Half of the hard skull inside a plush kitten's head. Datum: x from the plane where the halves meet, y backward from the neck's axis, z above the toy's floor.

- Cloth and fibre surround it; at z 214 the cloth is at x 59, at y 41 behind and at about y -50 over the muzzle; on top it is at z 267.
- The torso's roof is at z 182. From it rises a 30 mm square neck with a 35 mm flange, its underside at z 184.1. The head must not turn or lift off.
- A gearbox has its flat face at x 20.5, with holes for 2.6 mm screws at (y -15, z 238) and (y 7, z 200). Its shaft, on y -11, z 209, ends at x 25 and must not creep out.
- The mouth liner reaches x 11, from z 199.5 to 226. Its ear, 1.5 mm thick and 16 mm high, reaches x 13 at y -31 to -32.5, and takes 35 N when the tongue is pulled.

50,000 a year.

It is an ABS injection moulding with a 1.6 mm wall, opening toward the joint plane with draft. It reaches x 42, so the sides keep room for a thick layer of fibre.

The floor rests on the torso's roof. Its square notch has 0.2 mm of play round the neck and keys the head, and the flange above the floor keeps the head from lifting off. The edges of notch and mouth window lean 3 degrees, so that the mould halves shut there without slides.

The gearbox is screwed on from outside, through two wells with 1.6 mm floors; the screw heads end up below the surface. A cross of ribs stands 0.3 mm from the shaft's end and stops it creeping.

The liner's ear drops into a 1.7 mm slot. Its bearing pressure is 35 / (1.9 × 16) = 1.2 MPa. Four lugs take the screws from the other half, each with a 4.2 mm spigot that lines the halves up.

CAD program (build123d, mm):

```python
"""Left head shell. Its x, y and z here are the brief's y, z and x, so it opens toward z = 0; names that end in _X, _Y or _Z keep the brief's axes."""

import math
from bisect import bisect
from functools import cache
from itertools import accumulate
from build123d import *

PLUSH = 1
SEAT_Z = 3.3  # underside of the seat panel
HEM_Z = SEAT_Z + PLUSH
SHOULDER_Y, SHOULDER_Z = -16, 154
WALL, DRAFT, PIN_DRAFT, PLAY = 1.6, 1, 0.6, 0.2
SLOPE = math.tan(math.radians(DRAFT))
CORNER_R = WALL / 2  # inside corners between walls; outside they have one wall more
SHUT_OFF = 3  # degrees that the edges of the shells' windows lean, where cavity and core shut on each other
PILOT_D = 2.1
CLEAR_D = 2.9
HEAD_ROOM_D = 5.6
CASE_ROOM = 8
CASE_WALL = 1.5
CASE_H = CASE_ROOM + CASE_WALL
CASE_MOUNTS = [(29, 4), (-9, -18)]
HEX_L = 28
ROCKER_SPAN = 14
ROCKER_BEARING = -45
ARM_BOX_TURN = 9
ARM_SHAFT_AT = Vector(SHOULDER_Y, SHOULDER_Z) + Vector(ROCKER_SPAN, 0).rotate(Axis.Z, ROCKER_BEARING)
TONGUE_SHAFT_AT, TONGUE_BOX_X, TONGUE_BOX_TURN = Vector(-11, 209), 11, 90
SHAFT_STOP = (7, 1.2)
SHAFT_FLOAT = 0.3
LINER_BACK_Y = -31
LINER_HALF = 11
LINER_Z = (199.5, 226)
LINER_EAR = (13, 1.5, 16)
TORSO = [
    (-2, 40, -13, 63, 25, 4, 4), (10, 44, -22, 65, 23, 3.6, 3.6), (30, 48, -39, 57, 10, 2.8, 2.8), (60, 49, -44, 49, 2, 2.5, 2.4),
    (85, 47, -43, 46, 1, 2.5, 2.3), (105, 42, -39, 42, 4, 2.2, 2.3), (118, 37, -35, 38, 8, 1.9, 2.4), (130, 34, -33, 36, 8, 1.8, 2.5),
    (142, 29, -32, 35, 5, 2.2, 2.6), (156, 26, -30, 32, 2, 2.6, 2.6), (172, 25, -28, 29, 0, 2.6, 2.6), (188, 24, -24, 24, 0, 2.8, 2.8),
]
SKULL = [
    (177, 25, -24, 22, -2, 3, 2.8), (186, 31, -28, 26, -3, 3, 2.7), (198, 38, -32, 31, -5, 3.4, 2.6), (212, 42, -33, 34, -6, 3.6, 2.6),
    (226, 41, -32, 34, -6, 3.6, 2.6), (240, 36, -27, 30, -3, 3, 2.5), (251, 27, -19, 21, -1, 2.6, 2.4), (257, 14, -10, 11, 0, 2.2, 2.2), (258.5, 3, -2.5, 2.5, 0, 2, 2),
]
COLLAR_Z = 182
NECK_HALF_Y = 15
NECK_HALF_X = 15
TORSO_LUGS = [(-1, 38), (-1, 100), (-1, 172), (1, 38), (1, 100), (1, 170)]  # front or back, z
SKULL_LUGS = [(-1, 189), (-1, 249), (1, 192), (1, 249)]
LUG_D, LUG_OUT, LUG_L, LUG_T, SPIGOT_D, SPIGOT_L = 6.6, 3.2, 7, 2.8, 4.2, 1.2
LOCATING, CLEARING = 0.15, 0.45
SPIGOT_ROOMS = {"torso": [CLEARING, LOCATING, CLEARING] * 2, "skull": [LOCATING] * len(SKULL_LUGS)}
WELL_D = 8.8
SNOUT_Y, SNOUT_WALL = -35, 3.5
SNOUT_Z = (LINER_Z[0] - SNOUT_WALL, LINER_Z[1] + SNOUT_WALL)
NIP = 0.45


def eased(rows, step):
    """Rows at even steps, on curves that pass through the given ones and never overshoot them."""
    steps = [math.hypot(b[0] - a[0], max(abs(v - u) for u, v in zip(a[1:4], b[1:4]))) for a, b in zip(rows, rows[1:])]
    rates = [[(v - u) / h for u, v in zip(a, b)] for a, b, h in zip(rows, rows[1:], steps)]
    slopes = [rates[0], *([2 * p * q / (p + q) if p * q > 0 else 0 for p, q in zip(a, b)] for a, b in zip(rates, rates[1:])), rates[-1]]
    run, count, out = [0, *accumulate(steps)], round(sum(steps) / step), []
    for i in range(count + 1):
        k = min(bisect(run, run[-1] * i / count), len(steps)) - 1
        t, h = (run[-1] * i / count - run[k]) / steps[k], steps[k]
        out.append([(1 + 2 * t) * (1 - t) ** 2 * a + t * (1 - t) ** 2 * h * p + t * t * (3 - 2 * t) * b + t * t * (t - 1) * h * q
                    for a, b, p, q in zip(rows[k], rows[k + 1], slopes[k], slopes[k + 1])])
    return out


def oval(a0, a1, b0, b1, mid, full0=2, full1=2):
    """A fine closed outline (a, b), widest from a0 to a1 at b = mid; fullness 2 is an ellipse, 3 a rounded square."""
    points = []
    for k in range(241):
        c, s = -math.cos(math.tau * k / 240), -math.sin(math.tau * k / 240)
        reach, full = (b0, full0) if s < 0 else (b1, full1)
        r = (abs(c) ** full + abs(s) ** full) ** (-1 / full)
        points.append(((a0 + a1) / 2 + (a1 - a0) / 2 * r * c, mid + (reach - mid) * r * abs(s)))
    return points


def spaced(points, count, crowd=0.0, start=0):
    """A ring of so many points along such an outline; crowd packs them closer on its first half."""
    run = [0, *accumulate(math.dist(a, b) * (1 + crowd * math.sin(math.tau * (k + 0.5) / 240)) for k, (a, b) in enumerate(zip(points, points[1:])))]
    ring = []
    for k in range(count):
        s = (run[60] + run[-1] * (k + start - count // 4) / count) % run[-1]
        i = min(bisect(run, s), 240) - 1
        ring.append(Vector(points[i]) + (Vector(points[i + 1]) - Vector(points[i])) * ((s - run[i]) / (run[i + 1] - run[i])))
    return ring


def centre(ring):
    return sum(ring, Vector()) / len(ring)


def facing(ring):
    return sum((a.cross(b) for a, b in zip(ring, ring[1:] + ring[:1])), Vector()).normalized()


def pad(rings, inset=0.0, fanned=False):
    """The smooth solid lofted through these rings, drawn in by inset all over; fanned rings turn round a bend."""
    inset *= math.copysign(1, facing(rings[1]).dot(centre(rings[2]) - centre(rings[0])))
    grid, last = [], len(rings) - 1
    for i, ring in enumerate(rings):
        before, after = rings[max(i - 1, 0)], rings[min(i + 1, last)]
        points = [p - (ring[(j + 1) % len(ring)] - ring[j - 1]).cross(after[j] - before[j]).normalized() * inset for j, p in enumerate(ring)]
        if i in (0, last):
            middle, axis = centre(points), facing(ring)
            points = [p - axis * (p - middle).dot(axis) for p in points]
        grid.append(points)
    if fanned:
        side = Face.make_surface_from_array_of_points([ring + ring[:1] for ring in grid], tol=0.02, min_deg=3)
        return Solid(Shell([side, *(Face(Wire([edge])) for edge in side.edges() if edge.is_closed)]))
    return Solid.make_loft([Wire([Edge.make_spline(ring, periodic=True, parameters=list(range(len(ring) + 1)))]) for ring in grid])


def ramp(value, low, high):
    t = min(max((value - low) / (high - low), 0), 1)
    return t * t * (3 - 2 * t)


def peg(d, z0, z1, at=(0, 0), draft=DRAFT):
    """A round feature, d across at z0, that narrows with the draft toward z1 (a negative draft widens it)."""
    way, length = math.copysign(1, z1 - z0), abs(z1 - z0)
    base = Plane((*tuple(at)[:2], z0), x_dir=(0.6, 0.8, 0), z_dir=(0, 0, way))
    if not draft:
        return Solid.make_cylinder(d / 2, length, base)
    return Solid.make_cone(d / 2, d / 2 - length * math.tan(math.radians(draft)), length, base)


def rail(x, y, z0, z1, draft=DRAFT):
    """A square feature between these limits at z0 that narrows with the draft toward z1."""
    lean = abs(z1 - z0) * math.tan(math.radians(draft))
    ends = [Wire.make_polygon([(x[0] + k, y[0] + k, z), (x[1] - k, y[0] + k, z), (x[1] - k, y[1] - k, z), (x[0] + k, y[1] - k, z)]) for z, k in ((z0, 0), (z1, lean))]
    return Solid.make_loft(ends, ruled=True)


def about(middle, size):
    return middle - size / 2, middle + size / 2


LIMITS = {"torso": (HEM_Z - NIP, COLLAR_Z), "skull": (COLLAR_Z + PLAY, 300)}
ROWS = {"torso": TORSO, "skull": SKULL}
ARM_BOX = Pos(ARM_SHAFT_AT) * Rot(0, 0, ARM_BOX_TURN)
TONGUE_BOX = Pos(*tuple(TONGUE_SHAFT_AT)[:2], TONGUE_BOX_X) * Rot(0, 0, TONGUE_BOX_TURN)


def hull(name, inset):
    return pad([spaced([(y - math.copysign(1.5 * SLOPE * x * ramp(abs(y - mid), 0, 10), y - mid), z, x) for x, y in oval(-half, half, front, back, mid, full, back_full)], 32)
                for z, half, front, back, mid, full, back_full in eased(ROWS[name], 6 if name == "torso" else 4)], inset)


@cache
def pod(name, inset=0):
    """Half of the torso's or the skull's outer body, or of the room inside it, which reaches past the parting."""
    floor, roof = LIMITS[name]
    body = (hull(name, inset) & rail((-100, 100), (floor + inset, roof - inset), -0.5 if inset else 0, 60, PIN_DRAFT if name == "torso" else DRAFT)).solid()
    corners = [edge for edge in body.edges() if (edge @ 0.5).Z > WALL and min(abs((edge @ 0.5).Y - end) for end in (floor, roof)) < 2 * WALL]
    return body.fillet(CORNER_R + WALL - inset, corners)


def shell_lugs(name):
    """For each screw lug: where it meets the rim."""
    rows, found = eased(ROWS[name], 1), []
    for side, z in TORSO_LUGS if name == "torso" else SKULL_LUGS:
        k = min(range(len(rows)), key=lambda i: abs(rows[i][0] - z))
        before, at, after = (Vector(rows[i][2 if side < 0 else 3], rows[i][0]) for i in (k - 1, k, k + 1))
        found.append((at, at + (after - before).normalized().rotate(Axis.Z, -90 * side) * LUG_OUT))
    return found


def lug(root, screw, length, grow=0.0):
    with BuildPart() as body:
        with BuildSketch():
            SlotCenterPoint(root, screw, LUG_D + 2 * grow)
        extrude(amount=length + grow, taper=DRAFT)
    return body.part


def half_shell(name, left, outside=()):
    """A plain half shell with its lugs: the left one takes the screws and has the spigots."""
    with BuildPart() as shell:
        add(pod(name))
        add([*outside, *(lug(root, screw, LUG_L if left else LUG_T) for root, screw in shell_lugs(name))])
        add(pod(name, WALL), mode=Mode.SUBTRACT)
        for (_, screw), room in zip(shell_lugs(name), SPIGOT_ROOMS[name]):
            if left:
                add(peg(SPIGOT_D, 0, -SPIGOT_L, screw, 3))
            else:
                add(peg(SPIGOT_D + room, 0, SPIGOT_L + 0.1, screw, 3), mode=Mode.SUBTRACT)
            add(peg(PILOT_D - 0.05 if left else CLEAR_D, -SPIGOT_L, LUG_L, screw, -PIN_DRAFT), mode=Mode.SUBTRACT)
    return shell.part


def wells(name):
    """Where the gearbox of that shell is screwed on from outside, and the height of its seat."""
    box = ARM_BOX if name == "torso" else TONGUE_BOX
    return [(box * Pos(*at, CASE_H)).position for at in CASE_MOUNTS]


def with_wells(shell, name):
    with BuildPart() as mounted:
        add(shell)
        for at in wells(name):
            add(peg(WELL_D, at.Z, 60, at, -DRAFT) & pod(name, WALL / 2))
            add([peg(HEAD_ROOM_D, at.Z + WALL, 60, at, -DRAFT), peg(CLEAR_D, at.Z, at.Z + WALL, at, 0)], mode=Mode.SUBTRACT)
    return mounted.part


def neck_notch():
    return rail(about(0, 2 * (NECK_HALF_Y + PLAY)), (COLLAR_Z - 3, COLLAR_Z + 5), 0, NECK_HALF_X + PLAY, SHUT_OFF)


def opened(middle, size, depth):
    """The limits at the parting of a window that leans, and has that size at its far end."""
    return about(middle, size + 2 * depth * math.tan(math.radians(SHUT_OFF)))


def snout_window():
    end = LINER_HALF + 0.1
    return rail((SNOUT_Y - 3, LINER_BACK_Y + 5), opened(sum(LINER_Z) / 2, LINER_Z[1] - LINER_Z[0] + PLAY, end), 0, end, SHUT_OFF)


def snout():
    return rail((SNOUT_Y, SNOUT_Y / 2), SNOUT_Z, 0, LINER_HALF + SNOUT_WALL)


def head_shell(left):
    with BuildPart() as shell:
        add(half_shell("skull", left, [snout()]))
        add(rail((SNOUT_Y, LINER_BACK_Y + WALL), SNOUT_Z, 0, 60, -DRAFT) & pod("skull", WALL / 2))  # the back of the liner's slot
        add([neck_notch(), snout_window()], mode=Mode.SUBTRACT)
        ear_y = about(LINER_BACK_Y - LINER_EAR[1] / 2, LINER_EAR[1] + PLAY)
        add(rail(ear_y, about(sum(LINER_Z) / 2, LINER_EAR[2] + PLAY), LINER_HALF - 1, LINER_EAR[0] + 0.1, 0), mode=Mode.SUBTRACT)
    return shell.part


with BuildPart() as shell:
    add(with_wells(head_shell(True), "skull"))
    for wide, high in (SHAFT_STOP, SHAFT_STOP[::-1]):  # a cross of ribs stops the free end of the tongue's output shaft
        add(rail(about(TONGUE_SHAFT_AT.X, wide), about(TONGUE_SHAFT_AT.Y, high), TONGUE_BOX_X + HEX_L / 2 + SHAFT_FLOAT, 60, -PIN_DRAFT) & pod("skull", WALL / 2))

result = shell.part
```
